To empty a bench refrigerated bath, its liquid runs by gravity from the tank's floor to an outlet at the rear, through a pipe that we need 3,000 times a year. Measured from the centre of the drain hole at the floor's upper face, the hole is 9.6 mm wide in 1 mm stainless 304 and goes on straight through insulation to 31 mm down; the outlet fitting, also of 304, has a level socket of 9.6 mm bore, 8 mm deep, 80.8 mm down and with its mouth 42 mm to the rear, and is itself held against the spanner. The compressor's top is 77 mm down and its rear end 5.5 mm in front of the hole's axis; the liquid is water, glycol or silicone oil at -25 to 150 °C, with its surface 0.2 m above the outlet.

One bend is enough: down out of the floor, then level to the rear. The pipe is 9.52 x 0.75 mm stainless 304 tube, the same steel as tank and fitting, so it is welded to both and passivated with them.

Its upper end is flush with the floor's upper face, as a lip would hold liquid back. It slips into the 9.6 mm hole and socket with 0.04 mm all round, close enough to weld. The first leg is straight for 60.8 mm, through floor and insulation, and the bend starts 16 mm above the compressor's top and leads away from it. The level leg has 30 mm of straight, of which 8 mm fill the socket.

The bend's radius is 20 mm, about twice the diameter, so the bore of 8 mm stays open. Pressure doesn't set the wall: 0.2 m of water is 0.002 MPa, and 0.002 x 8 / (2 x 0.75) gives 0.01 MPa.

The part in FreeCAD (millimetres):

```python
"""Drain pipe. A bent tube; its origin is the start of its centre line."""

import FreeCAD as App
import Part
from FreeCAD import Vector

PANEL_T = 1.0
FRAME_T = 1.2
DEPTH = 393
REAR_Y = DEPTH - PANEL_T
DRAIN_Y = 330
DRAIN_Z = 200
DECK_Z = 432
TANK_H = 150
TANK_Z = DECK_Z - FRAME_T
FLOOR_Z = TANK_Z - TANK_H
TUBE_38 = (9.52, 0.75)
SOCKET = 8
PIPE_R = 20
NECK_L = 16
HEX_L = 8
DRAIN_FITTING_Y = REAR_Y - NECK_L - HEX_L / 2

# Straight lengths on either side of the bend
drop = FLOOR_Z - DRAIN_Z - PIPE_R
run = DRAIN_FITTING_Y + SOCKET - DRAIN_Y - PIPE_R


def rod(radius):
    """A solid round bar along the centre line."""
    down = Part.makeCylinder(radius, drop, Vector(0, 0, 0), Vector(0, 0, -1))
    circle = Part.makeCircle(radius, Vector(0, 0, -drop), Vector(0, 0, -1))
    disc = Part.Face(Part.Wire(circle))
    bend = disc.revolve(Vector(0, PIPE_R, -drop), Vector(1, 0, 0), 90)
    along = Part.makeCylinder(radius, run, Vector(0, PIPE_R, -drop - PIPE_R), Vector(0, 1, 0))
    return down.multiFuse([bend, along]).removeSplitter()


d, wall = TUBE_38
result = rod(d / 2).cut(rod(d / 2 - wall))
Part.show(result)
```
